- Blends a drone's left wing into its body and holds the fittings onto which the detachable wing is pushed.
- Datum: body centre plane (x outboard), lock pin (y aft), wing chord plane (z up).
- Wing root face: x 118, chord from y -108 to 162. The wing must stand 0.3 off and not shuttle.
- Body: rounded shoulder about 100 from centre, top near z 47.
- Joiner sleeve: 22 diameter, y 22, z 8.
- Bush for the incidence pin: 13 x 8 long with a flat, y -72, z 6; up to 240 N vertically. The pin, 8 in diameter, reaches in to x 104.
- Floating socket: 31 x 11 x 10, moves 0.8 each way in a frame 1 thick, y -36, z 8.
- Rubber buffer: 8 diameter, 6 high, y 46, z 8.
- Lock pin: 7 diameter, 18 long, z 12.
- Latch plate: 13 x 1.9 at x 107, foot at z 2, slides down 2.7 on a spring 5 in diameter and 9 long; its keeper, 9 wide, 1.5 thick and 56 long from y -9.5, lies at z 25.5, with 2.2 mm tapping screws at y 12 and 42.
- Sun and rain; 40 a year.

A double-curved skin with six precise seats inside suits sintered PA12: one piece, no tool, painted with the seats masked.

The shell is 1.3 mm thick and open toward the body. At the wing it closes with a 2.7 mm wall, and each fitting has its own boss. The bush's seat carries 240 N on 13 x 8 mm, or 2.3 MPa.

Sleeve and bush locate the wing, so everything else has play. The lock pin's hole is 8 mm for a 7 mm pin, and the socket floats in its frame. The buffer's pocket is 4.8 mm deep, so the rubber stands 1.2 mm proud and is squeezed 0.9 at the 0.3 gap. It pushes the wing outward, and the pin pulls the latch plate against the outboard side of its slot, where nearly 10 mm of nylon backs it.

Ahead of y 28 the keeper lies in a recess with a 1.2 mm floor. Behind that the skin falls away below it, and it lies on a 7 mm wide rib that stands up to 2 mm proud. Two pilot holes take its screws.

Rain runs in past the latch plate. Without a drain it would stand up to 15 mm deep in the latch's slot and spring bore, from the bore's floor at z -7 to the lock pin's hole at z 8, and could freeze the latch. So a 6 mm hole at y -4.8 leads from the slot's floor down through the underside. It cuts into the bore's side, and leaves the spring five sixths of its seat. Surface tension can hold about 7.5 mm of water over a 4 mm hole, measured from the underside near z -9.5. Ice could then reach z -2 and stop the latch plate, whose tongue comes down inside the spring to z -3.7. Over the 6 mm hole it holds 5 mm at most, up to z -4.5: the tongue stays clear of it, and it can freeze in only the lowest 2.5 mm of the spring. Drops can still cling in the 0.4 mm gap beside the plate and freeze there, so the plate gets silicone grease, and in frost it is tried by hand before the wing is pushed on.

The part in CadQuery (millimetres):

```python
"""Left fairing."""

import math
import cadquery as cq

NYLON = 1.2
SLIP = 0.2  # play of a bonded tube or tab
BODY = [(-436, 3, 133, 139, 136), (-433, 15, 124, 153, 138), (-425, 30, 114, 173, 142), (-405, 48, 104, 194, 147),
        (-360, 69, 94, 218, 152), (-280, 89, 90, 242, 161), (-180, 99, 90, 260, 170), (-60, 102, 92, 271, 176),
        (40, 100, 96, 274, 181), (160, 92, 110, 275, 190), (300, 77, 140, 273, 204), (450, 59, 176, 269, 221),
        (600, 42, 208, 266, 237), (720, 31, 219, 267, 243), (795, 27, 218, 272, 245)]
FULL = 2.35  # how square the sections are; 2 is an ellipse
LEAN = math.tan(math.radians(1.5))  # draft of each half from the seam
WING_Z = 226
ROOT_X = 118
ROOT_EDGES = (-108, 162)
UPPER = [(0, 0), (0, 0.05), (0.12, 0.115), (0.42, 0.14), (0.72, 0.07), (1, 0)]  # poles of the section, in chords
LOWER = [(0, 0), (0, -0.04), (0.1, -0.045), (0.4, -0.036), (0.72, -0.022), (1, 0)]
EDGE = 0.9  # thickness of a printed trailing edge
ROOT_GAP = 0.3  # a buffer holds the wing so far off the fairing, against its latch
FAIRING = [(44, -115, 206, 0, 1.22, 1.8), (60, -115, 194, 0, 1.13, 1.7), (78, -114, 177, 0, 1.06, 1.45),
           (96, -112, 165, 0, 1.02, 1.12), (ROOT_X - ROOT_GAP, *ROOT_EDGES, 0, 1, 1)]
FAIRING_EDGE = [(74, -90), (63.5, -60), (56, -15), (63, 30), (74, 75), (81.5, 120)]  # it ends 0.8 thick on the body's back
JOINER = (22, 8)
SLEEVE_D = 22
PEG = (-72, 6)
PEG_D = 8
PEG_BUSH = (13, 8)
BUSH_FLAT = 0.8
BUFFER, BUFFER_AT, BUFFER_SQUEEZE = (8, 6), (46, 8), 0.9
PLUG = (31, 11, 10)
PLUG_AT = (-36, 8)
PLUG_FLOAT = 0.8
FRAME_WALL = 1
ROOT_WEB = 3
LATCH_X = 107
LOCK_Z = 12
LOCK_D = 7
LOCK_PLAY, LATCH_PLAY = 1, 0.4  # round the pin, and beside the plate
LATCH_T = 1.9
LATCH_W = 13
LATCH_TRAVEL = 2.7
LATCH_FOOT = 2
LATCH_SPRING_L = 9
LATCH_DRAIN_D, LATCH_DRAIN_Y = 6, -4.8  # beside the spring, and open to its bore; a smaller one could hold water up to the latch plate
KEEPER_Z = 25.5
KEEPER_W = 9
KEEPER_SCREW_YS = (12, 42)
KEEPER_PLAY = 0.3  # round the keeper in its recess, which has a floor of its own
SPRING_D = 5
PILOT_HOLE = 1.7  # for a 2.2 tapping screw


def block(x0, x1, y0, y1, z0, z1):
    return cq.Workplane("XY", origin=(x0, y0, z0)).box(x1 - x0, y1 - y0, z1 - z0, centered=False)


def spanwise(d, at, x0, x1):
    return cq.Workplane("YZ", origin=(x0, *at)).circle(d / 2).extrude(x1 - x0)


def upright(d, at, z0, z1):
    return cq.Workplane("XY", origin=(*at, z0)).circle(d / 2).extrude(z1 - z0)


def blend(rows, count):
    """Rows at even steps, on curves that pass through the given ones and never overshoot them."""
    steps = [math.hypot(b[0] - a[0], max(abs(v - u) for u, v in zip(a[1:], b[1:]))) for a, b in zip(rows, rows[1:])]
    rates = [[(v - u) / h for u, v in zip(a, b)] for a, b, h in zip(rows, rows[1:], steps)]
    slopes = [rates[0], *([2 * p * q / (p + q) if p * q > 0 else 0 for p, q in zip(a, b)] for a, b in zip(rates, rates[1:])), rates[-1]]
    out = []
    for i in range(count):
        s, k = i * sum(steps) / (count - 1), 0
        while k < len(steps) - 1 and s > steps[k]:
            s, k = s - steps[k], k + 1
        t, h = s / steps[k], steps[k]
        out.append([(1 + 2 * t) * (1 - t) ** 2 * a + t * (1 - t) ** 2 * h * p + t * t * (3 - 2 * t) * b + t * t * (t - 1) * h * q
                    for a, b, p, q in zip(rows[k], rows[k + 1], slopes[k], slopes[k + 1])])
    return out


def flank(half, low, high, mid, steps=16):
    """x and z down one side of a section, from spine to belly."""
    turns = [k * math.pi / steps for k in range(steps + 1)]
    rays = [(math.sin(t), math.cos(t), (abs(math.sin(t)) ** FULL + abs(math.cos(t)) ** FULL) ** (-1 / FULL)) for t in turns]
    return [(half * r * s, mid + r * c * ((high - mid if c > 0 else mid - low) - LEAN * half * r * s)) for s, c, r in rays]


def oval(y, half, low, high, mid):
    """A section of the body or a boom, across y."""
    side, pace = flank(half, low, high, mid), half * math.pi / 16
    return cq.Wire.assembleEdges([
        cq.Edge.makeSpline([cq.Vector(way * x, y, z) for x, z in side],
                           tangents=[cq.Vector(way * out, 0, -LEAN) * pace for out in (1, -1)],
                           parameters=list(range(17)), scale=False)
        for way in (1, -1)])


def hull():
    """The body from nose to tail face."""
    return cq.Workplane(obj=cq.Solid.makeLoft([oval(*row) for row in blend(BODY, 60)]))


def foil_point(poles, t, nose, tail, inset=0.0, swell=1.0, edge=0.0):
    """y and z on one side of an aerofoil, so far under its skin."""
    side = math.copysign(1, poles[1][1])
    net = [(nose + u * (tail - nose), v * swell * (tail - nose) + side * edge / 2 * (u == 1)) for u, v in poles]

    def mix(pts):
        n = len(pts) - 1
        return [sum(math.comb(n, i) * t ** i * (1 - t) ** (n - i) * p[c] for i, p in enumerate(pts)) for c in (0, 1)]

    (y, z), (dy, dz) = mix(net), mix([(b[0] - a[0], b[1] - a[1]) for a, b in zip(net, net[1:])])
    step = side * inset / math.hypot(dy, dz)
    return y + step * dz, z - step * dy


def foil_side(x, poles, nose, tail, inset=0.0, swell=1.0, edge=0.0, upto=1.0, z=0.0):
    ts = [k / 16 for k in range(17)]
    points = [foil_point(poles, t * upto, nose, tail, inset, swell, edge) for t in ts]
    return cq.Edge.makeSpline([cq.Vector(x, y, z + h) for y, h in points], parameters=ts)


def foil(x, nose, tail, z=0.0, over=1.0, under=1.0, inset=0.0, upto=1.0):
    """A whole aerofoil across x; upto ends it short of the trailing edge."""
    top, bottom = (foil_side(x, poles, nose, tail, inset, swell, EDGE, upto, z) for poles, swell in ((UPPER, over), (LOWER, under)))
    return cq.Wire.assembleEdges([top, cq.Edge.makeLine(top.endPoint(), bottom.endPoint()), bottom])


def around(more, x0, x1):
    """The root plug's section, so much larger each way; x0 and x1 are from the root."""
    return (cq.Workplane("YZ", origin=(ROOT_X + x0, *PLUG_AT))
            .rect(PLUG[0] + 2 * more, PLUG[1] + 2 * more).extrude(x1 - x0))


def bush_blank(play=0.0):
    """The outside of a locating bush, its mouth at PEG_SEAT; the flat clocks its slot."""
    (d, length), r = PEG_BUSH, (PEG_BUSH[0] + play) / 2
    y, z = PEG
    return (spanwise(d + play, PEG, PEG_SEAT - length, PEG_SEAT)
            .cut(block(PEG_SEAT - length, PEG_SEAT, y - d, y + d, z + r - BUSH_FLAT, z + d)))


PEG_SEAT = ROOT_X - ROOT_GAP
BUFFER_X = ROOT_X + BUFFER_SQUEEZE - BUFFER[1]
SPRING_FLOOR = LATCH_FOOT - LATCH_SPRING_L
KEEPER_YS = (-LATCH_W / 2 - 3, KEEPER_SCREW_YS[1] + 4.5)


def make_left_fairing():
    """The joiner and the slotted bush locate the wing, and the socket floats to meet its plug. The buffer presses the lock pin
    against the latch plate, and that against the outboard wall of its slot; the wing is pushed in to latch it or to free it."""
    rows = blend(FAIRING, 9)
    outside = cq.Workplane(obj=cq.Solid.makeLoft([foil(*row) for row in rows]))
    ends = [[rows[0][0] - 2, *rows[0][1:]], *rows[1:-1], [ROOT_X - ROOT_WEB, *rows[-1][1:]]]
    half, front, rear = KEEPER_W / 2 + KEEPER_PLAY, KEEPER_YS[0] - KEEPER_PLAY, KEEPER_YS[1] + KEEPER_PLAY

    # the room inside, less its bosses
    room = (
        cq.Workplane(obj=cq.Solid.makeLoft([foil(*row, inset=NYLON + 0.1, upto=0.93) for row in ends]))
        .cut(spanwise(SLEEVE_D + 3.2, JOINER, 60, ROOT_X))
        .cut(spanwise(PEG_BUSH[0] + 4.2, PEG, PEG_SEAT - PEG_BUSH[1] - NYLON, PEG_SEAT))
        .cut(spanwise(BUFFER[0] + 3.4, BUFFER_AT, BUFFER_X - 1.5, ROOT_X))
        .cut(around(PLUG_FLOAT + FRAME_WALL + 1.3, -PLUG[2] - NYLON, 0))
        .cut(block(LATCH_X - 5.5, ROOT_X, -9, 9, -20, 40))
        .cut(block(LATCH_X - half - NYLON, ROOT_X, front - NYLON, rear, KEEPER_Z - NYLON, 40))
    )
    inboard = (
        cq.Workplane("XY", origin=(0, 0, 10))
        .spline(FAIRING_EDGE)
        .lineTo(0, FAIRING_EDGE[-1][1])
        .lineTo(0, FAIRING_EDGE[0][1])
        .close()
        .extrude(50)
    )
    fairing = (
        outside.cut(room)
        .union(block(LATCH_X - 3.5, LATCH_X + 3.5, 7, KEEPER_YS[1], KEEPER_Z - 7, KEEPER_Z))
        .cut(hull().translate((0, 0, -WING_Z)))
        .cut(inboard)
    )

    # joiner, bush and peg
    fairing = (
        fairing.cut(spanwise(SLEEVE_D + SLIP, JOINER, 40, ROOT_X))
        .cut(bush_blank(SLIP))
        .cut(spanwise(PEG_D + 2, PEG, ROOT_X - 17, ROOT_X))
    )

    # the frame of the floating socket, down to a shoulder
    fairing = (
        fairing.cut(around(PLUG_FLOAT + FRAME_WALL + SLIP / 2, -PLUG[2], 5))
        .cut(around(PLUG_FLOAT + SLIP / 2, -PLUG[2] - 2, 0))
    )

    # buffer, lock pin, latch plate, spring and drain
    fairing = (
        fairing.cut(spanwise(BUFFER[0] + 1, BUFFER_AT, BUFFER_X, ROOT_X))
        .cut(spanwise(LOCK_D + LOCK_PLAY, (0, LOCK_Z), LATCH_X - 9, ROOT_X))
        .cut(block(LATCH_X - LATCH_T / 2 - LATCH_PLAY, LATCH_X + LATCH_T / 2, -LATCH_W / 2 - 0.2, LATCH_W / 2 + 0.2,
                   LATCH_FOOT - LATCH_TRAVEL - 1, 40))
        .cut(upright(SPRING_D + 0.6, (LATCH_X, 0), SPRING_FLOOR, 40))
        .cut(upright(LATCH_DRAIN_D, (LATCH_X, LATCH_DRAIN_Y), -20, LATCH_FOOT - LATCH_TRAVEL - 1))
    )

    # keeper and its screws
    screws = (
        cq.Workplane("XY", origin=(LATCH_X, 0, KEEPER_Z - 6))
        .pushPoints([(0, y) for y in KEEPER_SCREW_YS])
        .circle(PILOT_HOLE / 2)
        .extrude(6)
    )
    return fairing.cut(block(LATCH_X - half, LATCH_X + half, front, rear, KEEPER_Z, 40)).cut(screws)


result = make_left_fairing()
```
